This upright forms the upper part of one corner of a flat-pack shelving unit. Measured from the seam at its lower end, it stands on the rim of a 50 mm round tube, and a 47 mm spigot reaches 58 mm up inside it. Two uprights welded into one frame must slide over their spigots together by hand. An M6 screw from the back, 40 mm above the seam, pulls the upright against the spigot. Crossbars are welded on with their tops at 491 and 991 mm, and a plug-in cap closes the end at 1,009 mm, level with the top shelf. Shelf notches of 26 mm radius pass round it. It carries up to 300 N downwards, indoors, and 12,000 are needed a year.

The post is a sawn length of E235 steel tube, 50 mm outside with a 1 mm wall, powder-coated after welding. Its outside matches the tube below, so the seam can be flush, and leaves 1 mm to the shelf notches. The wall follows from the spigot: 1 mm gives a 48 mm bore and 1 mm of play, while 1.5 mm would give a 47 mm bore and no play at all.

Strength doesn't decide it. The rim has 154 mm² of steel, so 300 N is only 2 MPa.

The ends are cut square at 1,009 mm, because the lower one bears directly on the next tube. The only other feature is a 7.5 mm hole through the back wall, 40 mm up. It gives the M6 screw 0.75 mm all round, so the post can settle on the rim before the screw is tightened. The hole is drilled in a jig before welding.

The part in FreeCAD (millimetres):

```python
"""Upper post."""

import FreeCAD as App
import Part
from FreeCAD import Vector

HEIGHT = 1700
POST_D = 50
POST_WALL = 1
POST_R = POST_D / 2
SHELF_T = 18
SHELF_PITCH = 500
TOPS = [HEIGHT - POST_R - n * SHELF_PITCH for n in (3, 2, 1, 0)]
SEAM_Z = TOPS[1] - SHELF_T / 2
UPPER_L = TOPS[3] - SEAM_Z
LOCK_HOLE = 7.5
LOCK_RISE = 40


def round_tube(diameter, wall, start, end):
    base = Vector(0, 0, start)
    outer = Part.makeCylinder(diameter / 2, end - start, base)
    inner = Part.makeCylinder(diameter / 2 - wall, end - start, base)
    return outer.cut(inner)


def back_hole(diameter, z):
    """Cutter for a hole through the +y wall of a tube."""
    return Part.makeCylinder(diameter / 2, POST_D, Vector(0, 0, z), Vector(0, 1, 0))


post = round_tube(POST_D, POST_WALL, 0, UPPER_L)
post = post.cut(back_hole(LOCK_HOLE, LOCK_RISE))  # for the splice screw

result = post
Part.show(result)
```
